A warehouse robot's lift frame comes down along three upright guide rods, and this part is the soft lower stop on each rod. The rod is 29.98 mm in diameter, weighs 1.0 kg and is lightly oiled. Below the part is the end of a ball bushing, 45 mm outside with a 30 mm bore. Above it is the flat underside of the frame, with a 34 mm recess round the rod. The bushing's height can be set to leave 2 to 5 mm between them. Frame and deck weigh 44 kg, about 150 N a rod. During assembly the part must stay on the rod by itself and keep it from dropping through the bushing. 3,000 are needed a year.

The stop has to be soft, stand oil and grip a rod that has no groove. A plain ring of nitrile rubber can do all three, and a steel-rule die cuts it from 3 mm sheet in one stroke.

The bore is 25 mm, so the ring stretches by 20% over the 29.98 mm rod. Rubber of 70 Shore A (E about 5.5 MPa) then presses on it with 5.5 × 0.20 / 2.7 = 0.41 MPa, where 2.7 is (D² + d²) / (D² − d²) + 0.5 for this ring. Over 260 mm² that is 107 N, which at a friction of 0.2 on oiled steel holds about 20 N, twice the rod's weight of 10 N. A bore of 29.4 mm would go on more easily, but it would stretch by only 2% and hold 2 N, and the rod would drop through. As the ring stays stretched, it is cut from an ozone-resistant nitrile blend (NBR/PVC).

The outside is cut to 41 mm and grows to 45 mm on the rod, the same as the bushing, so the ring covers the bushing's end and nothing stands out. The 3 mm sheet thins to about 2.8 mm there, which is within the bushing's setting.

The frame bears only outside its 34 mm recess. That leaves π/4 × (45² − 34²) = 680 mm², and 150 N presses on it with 0.2 MPa, which is light for rubber. Both faces are alike, so the ring cannot go on the wrong way round.

The part in CadQuery (millimetres):

```python
"""Stop collar. Rubber, stretched over its rod: the lift's lower stop, on which rod and frame rest while they are screwed on."""

import cadquery as cq

ROD_D = 30
BUSHING_D = 45
COLLAR_D, COLLAR_BORE, COLLAR_T = BUSHING_D - 4, ROD_D - 5, 3  # as cut; stretched over the rod, its outside grows to BUSHING_D

result = cq.Workplane("XY").circle(COLLAR_D / 2).circle(COLLAR_BORE / 2).extrude(COLLAR_T)
```
